The navigation electronics of an outdoor vehicle sit in a closed steel cabinet, and should be mounted as one unit that is built on the bench. Design its carrier. Positions are (across, up) in mm from its middle.

- The cabinet's back has four M4 standoffs, which stand 8.5 mm off its inner face, at (±183, ±73).
- Free room is 440 x 220 mm, reached through a door opening of 410 x 214 mm.
- Five devices have M4 screws above and below: at (-162, ±62), (-82, ±62), (4, ±37), (68, ±57) and (143, ±49.5). Their feet are 3 mm thick.
- Together they weigh 1.4 kg and give off about 32 W, 25 of it from the computer at -82. There is no fan.
- Shocks of 5 g on rough ground.
- A mechanic changes any device from the front only.

One per vehicle, 150 a year.

Heat decides the material. Most of the 32 W comes from one device, and aluminium spreads it over the whole plate better than steel would. It is 5052-H32, 3 mm thick, left bare because it stays inside.

Strength is no issue: 1.4 kg at 5 g is 69 N, which over 366 mm between standoffs gives 6.3 N m and 25 MPa.

At 390 x 170 mm the plate reaches 12 mm past the standoffs' centres and passes through the door opening. Its four fixing holes are 5 mm, so an M4 screw has some float against the cabinet's standoffs.

For work from the front alone, the ten device holes are 5.4 mm and take self-clinching M4 nuts on the back, where the standoffs leave 8.5 mm for nuts and screw tips. The laser cuts the outline, with 6 mm corners; the nut holes are drilled, as their fit matters. No folds are needed.

The model, in CadQuery:

```python
"""Cabinet plate."""

import cadquery as cq

TRAY_PLATE = (390, 170)
TRAY_PLATE_SCREWS = [(x, y) for x in (-183, 183) for y in (-73, 73)]
DECK_PLATE_T = 3
CABINET_UNITS = {"Terminal strip": (26, 110, 20, [(-162, 0)]), "Navigation computer": (120, 110, 45, [(-82, 0)]), "Inertial unit": (40, 60, 22, [(4, 0)]),
                 "RTK receiver": (75, 100, 28, [(68, 0)]), "Modem": (60, 85, 25, [(143, 0)])}
FOOT = 7  # from a unit's end to its screw
CLINCH_HOLE = {3: 4.2, 4: 5.4, 5: 6.4}


def unit_screws(units):
    return [(x, y + s * (length / 2 + FOOT)) for _, length, _, spots in units.values() for x, y in spots for s in (-1, 1)]


result = (
    cq.Workplane("XY")
    .box(*TRAY_PLATE, DECK_PLATE_T, centered=(True, True, False))
    .edges("|Z")
    .fillet(6)
    .faces(">Z")
    .workplane(origin=(0, 0, DECK_PLATE_T))
    .pushPoints(TRAY_PLATE_SCREWS)
    .hole(5)
    .faces(">Z")
    .workplane(origin=(0, 0, DECK_PLATE_T))
    .pushPoints(unit_screws(CABINET_UNITS))
    .hole(CLINCH_HOLE[4])
)
```
